At each end of a small oil damper in a prosthetic knee, oil must be kept in while the damper's piston approaches, and let back in freely when it leaves. Heights count from a brass backing face towards the chamber.

- Chamber bore: 18 mm, honed.
- Backing face: 17.8 mm across, so a gap of 0.1 mm is left round it, through which the oil returns.
- On the backing stands a neck of 14.5 mm with a groove at its foot, 13.6 mm in diameter and 0.9 mm high.
- The damper's piston comes down to 2.8 mm.
- Up to 100 bar of silicone oil from the chamber side, and almost nothing to open it.
- It shuts and opens once in every step, and there is no room for a spring; 2,400 are needed a year.

A ring with one flexible lip does both jobs without a spring. Chamber pressure spreads the lip against the bore; returning oil comes up round the backing and folds it inward.

The hub is 0.9 mm high with a bore of 13.6 mm, and fills the groove. To get there it stretches over the neck by 14.5 / 13.6, or 7%, which NBR takes easily. The lip rises to 2 mm, 0.8 mm below the piston. It is 18.1 mm across when free, so it touches the bore with only 0.05 mm a side and opens readily.

It thins from 0.95 mm at the root to 0.65 mm at the edge. The root is the thick part because there the rubber has to bridge the 0.1 mm gap at 100 bar. Whether it does so for years is to be tested. The ring is moulded in NBR, which suits silicone oil.

CAD program (OpenSCAD, mm):

```openscad
// Check valve.

$fn = 96;

SWING_BORE = 18;
CHECK_HUB_D = 13.6;
CHECK_HUB = 0.9;
CHECK_HEIGHT = 2;
BACKING_D = SWING_BORE - 0.2;
// Turned outlines as [diameter, z]
CHECK_OUT = [
    [BACKING_D - 0.2, 0],
    [BACKING_D - 0.1, CHECK_HUB],
    [SWING_BORE + 0.1, CHECK_HEIGHT - 0.3],
    [SWING_BORE + 0.1, CHECK_HEIGHT]
];  // its lip is drawn free
CHECK_IN = [
    [CHECK_HUB_D, 0],
    [CHECK_HUB_D, CHECK_HUB],
    [15.8, CHECK_HUB],
    [16.8, CHECK_HEIGHT]
];

// The section that a turned piece is revolved from.
module half_section(outside, inside) {
    back = [for (k = [len(inside) - 1 : -1 : 0]) inside[k]];
    polygon([for (p = concat(outside, back)) [p[0] / 2, p[1]]]);
}

rotate_extrude()
    half_section(CHECK_OUT, CHECK_IN);
```
